- Carries a lamp and, at the front, a camera at each corner of a vehicle, high in the wheel well.
- Datum: outer face of the tub's wall, at the height of the deck frame's top; distances outward and down.
- A 50 mm deep edge beam has its inner face 207 mm out. Wall and beam are steel and can be welded to. The wall's top is bent inward with an outside radius of 14 mm, so its outer face is flat only from 16 mm down.
- Lamp, 36 mm across: centre 170 out, 42 down. Camera, 48 mm across: centre 70 out, 42 down. Each has a hollow M12 stud with a thin lock nut, and its cable leaves through the stud.
- Behind the plate, a sheet guard under the cables meets it 69 mm down, over the full width.
- Stones and mud from the tyre; the units weigh under 0.2 kg each.
- 800 a year, for left and right corners, front and rear.

One flat shape can serve all four corners, because turning it over changes left into right. So there is no bend and no handed feature, just a laser-cut plate of 4 mm S355 welded between wall and beam.

The plate fills the 207 mm between them, except over the wall's bend: there, in the top 16 mm, a gap opens to about 7 mm, and the weld stops below it. At the beam it goes down 69 mm, just to the cable guard; at the wall it goes down 92 mm. That closes the front of the guard over its whole width and puts metal all round the camera.

Both holes are 12.5 mm, to clear the M12 studs. They are cut in every plate, including the rear ones that have no camera. That keeps one part number, but the spare hole wants a plug.

With units this light, 4 mm is chosen for stones and for easy welding, not for their weight.

The model, in FreeCAD:

```python
"""Lamp plate. x runs outward from the vehicle's middle and y up from the ground; the brief's datum lies at (360, 737)."""

import FreeCAD as App
import Part
from FreeCAD import Vector


def grid(xs, ys):
    return [(x, y) for x in xs for y in ys]


TUB_HALF = 360
DECK_Z = 740
DECK_HALF = 620
SKIN = 3
FRAME_Z = DECK_Z - SKIN
BEAM = 50
BEAM_Y = DECK_HALF - SKIN - BEAM / 2
BEAM_IN = BEAM_Y - BEAM / 2
BRACKET = 4
LAMP_Z = 695
LAMP_Y = 530
CORNER_CAMERA_Y = 430
LAMP_STUD = 12
LEAD_GUARD_Z = 668

points = [(TUB_HALF, LAMP_Z - 50), (BEAM_IN, LEAD_GUARD_Z), (BEAM_IN, FRAME_Z), (TUB_HALF, FRAME_Z)]
thickness = BRACKET
bores = [(LAMP_STUD + 0.5, grid((LAMP_Y, CORNER_CAMERA_Y), [LAMP_Z]))]

blank = Part.Face(Part.makePolygon([Vector(x, y, 0) for x, y in points + points[:1]]))
plate = blank.extrude(Vector(0, 0, thickness))
for diameter, places in bores:
    for x, y in places:
        plate = plate.cut(Part.makeCylinder(diameter / 2, thickness, Vector(x, y, 0)))

result = plate
Part.show(result)
```
